Two 33.5 kg batteries stand side by side in the hull of a bomb disposal robot, and this part stops them from sliding forward. They are 110 mm wide, with centres 65 mm either side of the hull's middle, and each stands in a well 8 mm deep and 111 mm wide in a 15 mm aluminium floor; the wells run on 168 mm ahead of the batteries, because that is how they are taken out. Battery length varies by up to 4 mm between makes, and a bump may push with 3 g, or 2 kN for the pair. Twelve are needed a year.

One flat bar can hold both batteries if it reaches out over both wells. I make it 200 mm wide, so it covers 35 mm past each battery's centre, and 70 mm deep. It lies on the rib between the wells, with its ends free above them, and bears on the batteries 8 to 16 mm above their feet.

The screws stand on the middle line: the rib between the wells is 19 mm wide and keeps the full 15 mm for threads, while only 7 mm is left under the wells. Both holes, 20 and 50 mm ahead of the batteries, are slots, 9 mm wide with 8 mm of travel, so the bar can be pushed up against a battery 4 mm short before it is tightened. Two M8 screws at about 9 kN each, which the slots' edges bear without denting, grip with 2.7 kN at a friction of 0.15, against the 2 kN push.

It is laser cut from 8 mm 6061 plate, with 3 mm corners and no further machining.

The model, in build123d:

```python
"""Battery chock."""

from build123d import *

CHOCK, CHOCK_SCREWS, CHOCK_TRAVEL = (200, 70), [(0, 20), (0, 50)], 8
BACK_T = 8
CLEARANCE = {3: 3.4, 4: 4.5, 5: 5.5, 6: 6.6, 8: 9, 10: 11, 12: 13.5}
CUT = Mode.SUBTRACT

with BuildPart() as chock:
    with BuildSketch():
        RectangleRounded(*CHOCK, 3, align=(Align.CENTER, Align.MIN))
        with Locations(*CHOCK_SCREWS):
            SlotCenterToCenter(CHOCK_TRAVEL, CLEARANCE[8], rotation=90, mode=CUT)
    extrude(amount=BACK_T)

result = chock.part
```
